- Sealing frame inside the doorway of an electrical compartment. It must keep glue mist out all round.
- Datum: the middle of the shut door, depth measured inward from its outer face.
- Cabinet skin: inner face 1.5 deep, with an opening of 676 × 508 mm. The frame is welded to it.
- Door rim: ends 16.5 deep; its centre line is a rectangle of 668.5 × 500.5 mm.
- Gasket: ring of foam, 10 wide and 5 thick, centred on the rim, to be squeezed by about 30%.
- Lock tongue: closes in a plane 21.5 deep, with its tip 338 mm from the middle. It needs at least 10 mm of overlap.
- An equipment panel of 620 × 470 mm must pass through.
- Room: 710 × 550 mm inside the skin.
- 200 a year.

A gasket seals only on an unbroken face. Four separate bars would leave a joint at each corner, so the face is one sheet with a window cut in it. Its four edges are folded toward the skin and welded to it all round. Laser-cut 1.5 mm steel, folded into a shallow pan, does this without tooling.

Folding alone doesn't make the pan tight at its corners: each has an open notch, 3 mm square and 4.5 mm high, and below it a gap of 0.2 mm between the folds. These lie outside the gasket, so mist would get round it into the compartment. All four corners are therefore welded shut from outside, over the full 20 mm of depth, before the frame is welded to the skin. That is 80 mm of weld a frame, ground flush at the rim so that it lies flat on the skin.

The pan is 20 mm deep. Its back lies 21.5 mm behind the door's face, where the lock tongue closes. Its front is at 20 mm, so the gasket stands at 15 and the door rim presses it by 1.5 mm, or 30%.

Outside it measures 688 × 520 mm, 6 mm beyond the skin's opening on each side. That leaves room for the weld and keeps the gasket on the flat, clear of the bend.

The window is 648 × 480 mm. The equipment panel passes with 5 mm above and below, and the tongue overlaps the frame by 14 mm.

The model, in OpenSCAD:

```openscad
/* Door frame. Its rim is welded to the skin all round, and its face carries the gasket of the electrical compartment.
Drawn with z pointing inward: z = 0 is its back, 21.5 mm behind the door's outer face, and the gasket lies on z = -1.5. */

$fn = 96;

T = 1.5;  // cabinet sheet, and its inner bend radius
BEND = 2 * T;  // what a square bend takes from each outer face
DOOR_L = 670;
DOOR_H = 502;
DOOR_GAP = 3;
STOP_ANGLE = 20;
DOOR_FRAME = [DOOR_L + 6 * DOOR_GAP, DOOR_H + 6 * DOOR_GAP];
eps = 0.01;

module rounded(size, radius) {
    offset(r = radius)
        square([size[0] - 2 * radius, size[1] - 2 * radius], center = true);
}

// A rectangle below y = 0 with its two upper corners rounded.
module arch(size, depth, radius) {
    hull() {
        for (way = [-1, 1])
            translate([way * (size / 2 - radius), -radius])
                circle(radius);
        translate([-size / 2, -depth])
            square([size, depth - radius]);
    }
}

// The section of a sheet with its face at y = 0 and two sides bent down.
module bent(size, depth) {
    difference() {
        arch(size, depth, BEND);
        translate([0, -T])
            arch(size - 2 * T, depth - T + eps, T);
    }
}

// A sheet with its face at z = 0 and four sides folded down, lapped at the corners.
module pan(length, width, depth) {
    rotate([90, 0, 0])
        linear_extrude(width - 2 * BEND, center = true)
            bent(length, depth);
    rotate([90, 0, 90])
        linear_extrude(length - 2 * BEND, center = true)
            bent(width, depth);

    lap = depth - BEND - T;
    for (way = [-1, 1]) {
        translate([way * (length - T) / 2, 0, lap / 2 - depth])
            cube([T, width - 0.4, lap], center = true);
        translate([0, way * (width - T) / 2, lap / 2 - depth])
            cube([length - 2 * T - 0.4, T, lap], center = true);
    }
}

difference() {
    pan(DOOR_FRAME[0], DOOR_FRAME[1], STOP_ANGLE);  // its corners are welded shut from outside, over the full depth; the welds are left off
    translate([0, 0, -T - eps])
        linear_extrude(T + 2 * eps)
            rounded([for (size = DOOR_FRAME) size - 2 * STOP_ANGLE], 5);
}
```
